At a rail fork, our vehicle picks its branch by sliding four rollers sideways. We need the carriage that joins them: one per bogie, 600 a year.

Datum: the carriage's middle at mid-stroke, z = 0 on its top face. It moves ±30 mm along y.

- Two guide blocks above, at x ±48: M3 threads, 3.5 mm deep, at ±10 (x) and ±7.5 (y) from each block's middle.
- Roller studs on top, with M6 threads, at x ±80, y ±137.5.
- Crank: axis at x 92, radius 30 mm, with a 6 mm pin reaching down through the carriage.
- A fixed housing, x ±31, y ±27, its upright corners rounded to 4 mm, passes through the middle.
- Fixed webs stand at y ±97, within x ±30.
- Fixed bolt heads below reach up to z −10.5.
- A fixed buffer at x −73, above the carriage, ends at y ±64.75 and must stop it.

A roller blocked 1 mm from its end position gets 3 N m / 7.7 mm = 390 N, 8 mm above the top face.

The carriage threads between fixed parts, and they shape it. The housing needs 27 + 30 = 57 mm each way, so the window is ±58 mm. The webs stand at 97, so the outer edge may reach 97 − 30 = 67; it is at 66. Between the two remains a strip 8 mm wide.

Thickness is limited from below. With 6 mm and button heads 3.3 mm high under the roller studs, 1.2 mm is left to the bolt heads; 8 mm would collide. If a roller far from the crank is blocked, each strip takes 195 N × 33 mm, and 6,435 / (6 × 8² / 6) gives 100 MPa, well below yield.

Four arms, 30 mm wide, carry the rollers. A tongue has a 38 × 6.1 mm slot across the motion for the crank's pin, which needs 36 mm.

The M3 holes are spot-faced 1 mm, so that 8 mm screws enter the guide blocks by 3 mm and don't bottom.

M5 threads at y ±99 take stop screws. Their 8.5 mm heads meet the buffer at exactly 30 mm: 99 − 30 − 4.25 = 64.75.

It is milled from 6061-T6 plate, which keeps the moving mass low.

The part in build123d (millimetres):

```python
"""Branch carriage. Its top is z = 0. The crank's pin runs in the slot of its tongue."""

from build123d import *

def grid(xs, ys):
    return [(x, y) for x in xs for y in ys]


def both(half, middle=0):
    return (middle - half, middle + half)


def about(centres, pattern):
    return [(cx + x, cy + y) for cx, cy in centres for x, y in pattern]


CLEAR = {2.5: 2.9, 3: 3.4, 4: 4.5, 5: 5.5, 6: 6.6}
GUIDE = {12: (8, 25, 13, 35, 27, grid(both(7.5), both(10))), 15: (10, 40, 16, 43, 32, grid(both(10), both(12.5)))}
SPOT_FACE = 1
ROLLER_X = 80
BRANCH_ROLLER_Y = 137.5
BRANCH_ROLLERS = grid(both(ROLLER_X), both(BRANCH_ROLLER_Y))
CARRIAGE_T, CARRIAGE_BRIDGE_Y = 6, (58, 66)
BRANCH_RAIL_X = 48
BRANCH_BLOCK_SCREWS = about(grid(both(BRANCH_RAIL_X), [0]), [(y, x) for x, y in GUIDE[12][5]])
CRANK_X = 92
CRANK_R = 30
CRANK_PIN = 6
BUFFER_X = -73
STOP_SCREW_Y = 99
UP = (0, 0, 1)
FAR = (0, 1, 0)
RIGHT = (1, 0, 0)
CENTRE = [(0, 0)]
CUT = Mode.SUBTRACT


def outline(points):
    """A sketch through corners (x, y) or (x, y, radius)."""
    with BuildSketch() as sketch:
        Polygon(*[p[:2] for p in points], align=None)
        for x, y, *radius in points:
            if radius:
                fillet(sketch.vertices().sort_by_distance((x, y, 0))[0], radius[0])
    return sketch.sketch


def rectangle(xs, ys, *radius):
    return [(xs[0], ys[0], *radius), (xs[1], ys[0], *radius), (xs[1], ys[1], *radius), (xs[0], ys[1], *radius)]


def mirrored_y(half):
    """Closes an outline that is given on one side of the x axis."""
    return half + [(x, -y, *r) for x, y, *r in reversed(half)]


def mirrored_x(half):
    return half + [(-x, y, *r) for x, y, *r in reversed(half)]


def push(sketch, span, axis="Z", mode=Mode.ADD):
    """Extrudes a sketch over a span. Its coordinates are y, z along X; x, z along Y; x, y along Z."""
    start, end = sorted(span)
    plane, way = {"X": (Plane.YZ.offset(start), RIGHT), "Y": (Plane.XZ.offset(-start), FAR), "Z": (Plane.XY.offset(start), UP)}[axis]
    extrude(plane * sketch, end - start, dir=way, mode=mode)


def prism(points, span, axis="Z", mode=Mode.ADD):
    push(outline(points), span, axis, mode)


def block(xs, ys, zs, radius=None, mode=Mode.ADD):
    prism(rectangle(xs, ys, *[radius] * bool(radius)), zs, mode=mode)


def rod(diameter, span, at=CENTRE, axis="Z", mode=Mode.ADD):
    with BuildSketch() as sketch:
        with Locations(*at):
            Circle(diameter / 2)
    push(sketch.sketch, span, axis, mode)


def holes(diameter, span, at=CENTRE, axis="Z"):
    rod(diameter, span, at, axis, CUT)


def slots(length, width, span, at=CENTRE, axis="Z", angle=0, mode=CUT):
    with BuildSketch() as sketch:
        with Locations(*at):
            SlotOverall(length, width, rotation=angle)
    push(sketch.sketch, span, axis, mode)


through, (inner, outer), tip = (-CARRIAGE_T, 0), both(15, ROLLER_X), BRANCH_ROLLER_Y + 14
bar = [(outer, tip, 10), (inner, tip, 10), (inner, CARRIAGE_BRIDGE_Y[1], 6.5)]
with BuildPart() as part:
    prism(mirrored_y([(CRANK_X + CRANK_R + 10, 12, 6), (outer, 12, 6.5), *mirrored_x(bar)]), through)
    block(both(33), both(CARRIAGE_BRIDGE_Y[0]), through, 6.5, CUT)
    slots(CRANK_R + CRANK_PIN + 2, CRANK_PIN + 0.1, through, [(CRANK_X + CRANK_R / 2, 0)])
    holes(CLEAR[3], through, BRANCH_BLOCK_SCREWS)
    holes(6.5, (-CARRIAGE_T, SPOT_FACE - CARRIAGE_T), BRANCH_BLOCK_SCREWS)
    holes(CLEAR[6], through, BRANCH_ROLLERS)
    holes(5, through, grid([BUFFER_X], both(STOP_SCREW_Y)))

result = part.part
```
